An X-ray detector tilts on a steel spindle that stands out of a fixed arm. Between arm and detector the spindle is bare. Two half covers close it and turn with it; this is the half facing the patient, which also shows the tilt angle.

Datum: spindle axis and the arm's front face.

- Spindle: 47.9 mm diameter, no threads or holes for the cover.
- Arm's face at 0, detector's housing at 173 mm; touch neither.
- Tilt: 45° each way, read in 5° steps against a fixed mark on the arm's edge, about 74 mm from the axis on the patient's side.
- Other half: meets this one on a plane through the axis; 3.2 mm pilot holes 31 mm above and below the axis, at 50 and 155 mm.
- Stay within 85 mm of the axis toward the patient.
- Hands knock it; disinfectant. 200 a year.

The cover must hold on a smooth spindle, so it needs inner collars, screw bosses and a scale. A vacuum-formed skin can't have these, which justifies a small injection mould even at 200 a year. The material is ABS with 3 mm walls and 0.6° of draft.

Two half collars, at 50 and 155 mm, are bored to the spindle's size. The halves stay 0.6 mm apart, so four screws draw the collars tight and the cover turns with the spindle. The screw heads lie in 9.8 mm wells, out of the patient's way.

The box is 140 mm high and reaches 65 mm from the axis. It ends 3 mm before the detector. Toward the arm it becomes a half ring of 138 mm diameter that stops 3 mm short of the arm's face. The ring's edge runs close to the fixed mark and carries 19 grooves, one each 5°, which makes them 6 mm apart. They are moulded in and can't be wiped off. All 19 are alike, so without figures nobody can tell which one is 0° and the angle can't be read. Figures 5 mm high therefore stand at 0, 15, 30 and 45° each way, in the 14 mm that the ring leaves free between the grooves and the box. They are 7 mm wide at most, which leaves 3.5 mm on both sides. They are sunk 0.6 mm into the 3 mm wall, along the mould's draw, so that they need no slide.

Inner corners are rounded by at least 1.5 mm and the roots of ribs and bosses by 1 mm.

The model, in CadQuery:

```python
"""Neck front, about the spindle's axis: x toward the patient, y up, z toward the detector. The arm's front face lies at z = 335."""

import math
import cadquery as cq

TILT_RANGE = 45
CLEAR = {3: 3.4, 4: 4.5, 5: 5.5, 6: 6.6, 8: 9, 10: 11, 12: 13.5}
MOULD_DRAFT = 0.6
KEYED_PLAY = 0.08
SPINDLE_NOSE = 48
NECK_X, NECK_HALF, NECK_Z, NECK_R, NECK_RING, NECK_WALL, NECK_SLIT = 65, 70, (366, 505), 16, (138, 338), 3, 0.6  # about the tilt axis
NECK_COLLARS, NECK_BORE, NECK_SCREW_Y, NECK_SEAT = (385, 490), SPINDLE_NOSE - KEYED_PLAY, 31, 4.5  # split collars that grip the spindle
NECK_FILLET, NECK_ROOT = NECK_WALL / 2, 1  # inside, between walls and at the roots of collars and bosses
NECK_SCREWS = [(z, y) for y in (-NECK_SCREW_Y, NECK_SCREW_Y) for z in NECK_COLLARS]
FIGURE_STEP, FIGURE_Z, FIGURE_DEPTH = 15, 359, 0.6  # midway between the scale's grooves and the box
STROKES = {  # of figures 3 wide and 5 high: from and to, first to the reader's right, then up, along the middle of a stroke 1 wide
    "0": [(-1, -1, -2, 2), (1, 1, -2, 2), (-1, 1, -2, -2), (-1, 1, 2, 2)],
    "1": [(0, 0, -2, 2)],
    "3": [(1, 1, -2, 2), (-1, 1, -2, -2), (-1, 1, 0, 0), (-1, 1, 2, 2)],
    "4": [(-1, -1, 0, 2), (1, 1, -2, 2), (-1, 1, 0, 0)],
    "5": [(-1, 1, -2, -2), (1, 1, -2, 0), (-1, 1, 0, 0), (-1, -1, 0, 2), (-1, 1, 2, 2)],
}


def polar(r, angle, x=0, y=0):
    return x + r * math.cos(math.radians(angle)), y + r * math.sin(math.radians(angle))


def neck_body(wall=0):
    """The front half of the neck with its scale ring, about the tilt axis and drafted from the split; with a wall, the room inside it."""
    (ring, rear), (near, far) = NECK_RING, NECK_Z
    split = NECK_SLIT / 2
    box = (
        cq.Workplane("YZ", origin=(split, 0, (near + far) / 2))
        .rect(2 * (NECK_HALF - wall), far - near - 2 * wall)
        .extrude(NECK_X - wall - split, taper=MOULD_DRAFT)
        .edges("|Z and >X").fillet(NECK_R - wall)
        .faces("<Z").edges("not <X").fillet(5 - wall)
    )
    if wall:
        box = box.faces(">Z").edges("not <X").fillet(NECK_FILLET)
    draw = (
        cq.Workplane("YZ", origin=(split, 0, (rear + near + NECK_WALL) / 2))
        .rect(2 * ring, near + NECK_WALL - rear - 2 * wall)
        .extrude(ring - split, taper=MOULD_DRAFT)
    )
    scale_ring = (
        cq.Workplane("XY", origin=(0, 0, rear - 5))
        .circle(ring / 2 - wall)
        .extrude(far - rear + 5)
        .intersect(draw)
    )
    if wall:
        scale_ring = scale_ring.edges("not %LINE").fillet(NECK_FILLET)
    return box.union(scale_ring)


def neck_half(boss):
    roof = NECK_X - NECK_WALL + 1
    inside = cq.Workplane("ZY", origin=(roof, 0, 0))
    collars = (
        inside.pushPoints([(z, 0) for z in NECK_COLLARS])
        .rect(3.4, 2 * NECK_SCREW_Y)
        .extrude(roof - NECK_SLIT / 2, taper=MOULD_DRAFT)
    )
    bosses = inside.pushPoints(NECK_SCREWS).circle(boss / 2).extrude(roof - NECK_SLIT / 2, taper=MOULD_DRAFT)
    part = neck_body().cut(neck_body(NECK_WALL)).union(collars).union(bosses)

    ceiling = part.faces(cq.selectors.NearestToPointSelector((NECK_X - NECK_WALL, 0, sum(NECK_Z) / 2))).val()
    part = part.newObject([e for root in ceiling.innerWires() for e in root.Edges()]).fillet(NECK_ROOT)

    bore = cq.Workplane("XY", origin=(0, 0, NECK_RING[1])).circle(NECK_BORE / 2).extrude(NECK_Z[1] - NECK_RING[1])
    return part.cut(bore)


def neck_pins():
    """The screws' ways, with wells for their heads."""
    wells = (
        cq.Workplane("ZY", origin=(NECK_X, 0, 0))
        .pushPoints(NECK_SCREWS)
        .circle(9.8 / 2)
        .extrude(NECK_X - NECK_SEAT, taper=MOULD_DRAFT)
    )
    holes = (
        cq.Workplane("ZY", origin=(NECK_SEAT, 0, 0))
        .pushPoints(NECK_SCREWS)
        .circle(CLEAR[4] / 2)
        .extrude(NECK_SEAT - NECK_SLIT / 2)
    )
    return wells.union(holes)


def tilt_figures():
    """The scale's figures, read from the patient's side, where the arm is on the right. They are cut along the mould's draw, and come out 5 high on the round of the ring."""
    ring, rear = NECK_RING
    figures = cq.Workplane("XY")
    for angle in range(-TILT_RANGE, TILT_RANGE + 1, FIGURE_STEP):
        figure = str(abs(angle))
        for k, digit in enumerate(figure):
            z = FIGURE_Z + 2 * (len(figure) - 1) - 4 * k
            for u0, u1, v0, v1 in STROKES[digit]:
                low, high = (polar(ring / 2, angle + math.degrees(2 * v / ring))[1] for v in (v0 - 0.5, v1 + 0.5))
                stroke = (
                    cq.Workplane("YZ", origin=(0, (low + high) / 2, z - (u0 + u1) / 2))
                    .rect(high - low, u1 - u0 + 1)
                    .extrude(ring)
                )
                figures = figures.union(stroke)
    core = cq.Workplane("XY", origin=(0, 0, rear)).circle(ring / 2 - FIGURE_DEPTH).extrude(NECK_Z[0] - rear)
    return figures.cut(core)


ring, rear = NECK_RING
grooves = (  # the tilt scale
    cq.Workplane("XY", origin=(0, 0, rear))
    .pushPoints([polar(ring / 2, a, x=2) for a in range(-TILT_RANGE, TILT_RANGE + 1, 5)])
    .rect(6, 1.5)
    .extrude(14)
)

result = neck_half(14.6).cut(neck_pins()).cut(grooves).cut(tilt_figures())
```
